- Needed: 60,000 a year, one for each hand-training glove.
- The part holds the end of the little finger to a strip of cloth along its back, which curls and straightens it.
- Datum: the strip's round tip. The strip is 28 mm wide, and the part is fixed along its edge.
- Two joints, 21.5 and 51.5 mm from the datum, must lie inside. The fingertip comes within 5 mm of the datum.
- The wearer's finger is often stiff and half curled as it goes in, so the entry needs at least 15 mm of height above the strip.
- Between the joints, the gripping side should be bare across most of the finger's width.
- Straightening pulls the finger off the strip with a few newtons.
- Worn on damp skin and wiped clean.

A half-curled finger needs a high entry, so the mouth stands 18.5 mm tall outside and 17 mm inside. From there the pocket falls steeply to the tip. At 56 mm long it takes in both joints, and inside it ends 4.25 mm from the datum. It reaches that far only down at the strip: 10 mm from the datum the pocket is 3.6 mm high inside, where a fingertip is about 8 mm thick. The fingertip therefore has to stretch the cloth over it from about 21 to 26 mm across, or by a quarter, which faced neoprene gives.

Faced neoprene, 1.5 mm thick, is stretched over a heated block. That gives this deep shape without a seam and lets it yield to the finger. A 2 mm flat margin is left for sewing to the strip.

The bare area is a notch cut right across after forming, by a knife pushed through from the side. It starts 12.5 mm from the mouth, so a closed band remains there to hold the finger against the pull. The floor starts 13 mm above the rim and rises at 32° toward the tip. The inner corner is rounded by 1.2 mm, which lifts the lowest point to 14 mm. The opening is therefore about 18 mm wide outside, and 14 mm inside, just behind the band and runs out by itself some 7 mm further on outside, and 5 mm inside.

The part in FreeCAD (millimetres):

```python
"""Little cap."""

import math
import FreeCAD as App
import Part
from FreeCAD import Vector

CLOTH_T = 1.5
STRIP_W = 28
CAP_CONTOURS = (0, 14, 28, 42, 55, 66, 75, 82, 86)  # degrees up the section
CAP_MARGIN = 2
NOTCH_AT, NOTCH_L, NOTCH_RISE, NOTCH_R = (12.5, 13), 12, 32, 1.2  # the little cap's mouth gapes, and its opening notches both sides
CAP_L, CAP_H, FULLNESS, SLOPE, LEAN = 56, 18.5, 2.4, 0.25, 1.5


def tongue(end, width, *corners):
    """A digit's outline, x toward its round tip at end. corners: those of its other end, from +y to -y."""
    half = width / 2
    top, bottom = Vector(end - half, half, 0), Vector(end - half, -half, 0)
    sides = Part.makePolygon([top, *[Vector(x, y, 0) for x, y in corners], bottom])
    tip = Part.Arc(bottom, Vector(end, 0, 0), top).toShape()
    return Part.Face(Part.Wire(sides.Edges + [tip]))


def cap_outline(past=0):
    half = STRIP_W / 2
    return tongue(CAP_L, STRIP_W, (-past, half), (-past, -half))


def cap_body(inset, past=0):
    """The pocket for a digit, lofted through its contours: mouth at x = 0, rim on z = 0."""
    half = STRIP_W / 2 - CAP_MARGIN - inset
    height = CAP_H - inset
    tip = CAP_L - CAP_MARGIN - inset * max(LEAN, 1)
    contours = []
    for angle in map(math.radians, CAP_CONTOURS):
        z = height * math.sin(angle)
        w = half * (1 - math.sin(angle) ** FULLNESS) ** (1 / FULLNESS)
        nose = tip - SLOPE * CAP_L * (1 - math.cos(angle)) - LEAN * z
        a, b = Vector(-past, -w, z), Vector(nose - w, -w, z)
        c, d = Vector(nose - w, w, z), Vector(-past, w, z)
        contours.append(Part.Wire([
            Part.LineSegment(a, b).toShape(),
            Part.Arc(b, Vector(nose, 0, z), c).toShape(),
            Part.LineSegment(c, d).toShape(),
            Part.LineSegment(d, a).toShape(),
        ]))
    return Part.makeLoft(contours, True, False, False, 8)


def finger_cap():
    band = cap_outline(past=1).extrude(Vector(0, 0, CLOTH_T))
    pocket = cap_body(0, past=1).fuse(band)
    # trim the mouth flat at x = 0
    pocket = pocket.cut(Part.makeBox(2, 2 * STRIP_W, 2 * CAP_H, Vector(-2, -STRIP_W, -CAP_H / 2)))
    pocket = pocket.removeSplitter()
    return pocket.cut(cap_body(CLOTH_T, past=1))


def cap_notch():
    """The little cap's opening from the side: square behind the band at the mouth, and rising toward the tip."""
    x, z = NOTCH_AT
    points = [(x, z), (x + NOTCH_L, z + NOTCH_L * math.tan(math.radians(NOTCH_RISE))),
              (x + NOTCH_L, z + 2 * NOTCH_L), (x, z + 2 * NOTCH_L), (x, z)]
    profile = Part.Face(Part.makePolygon([Vector(px, -STRIP_W, pz) for px, pz in points]))
    notch = profile.extrude(Vector(0, 2 * STRIP_W, 0))
    corner = [e for e in notch.Edges if (e.CenterOfMass - Vector(x, 0, z)).Length < 1e-4]
    return notch.makeFillet(NOTCH_R, corner)


pocket = finger_cap().cut(cap_notch())

result = pocket.removeSplitter()
Part.show(result)
```
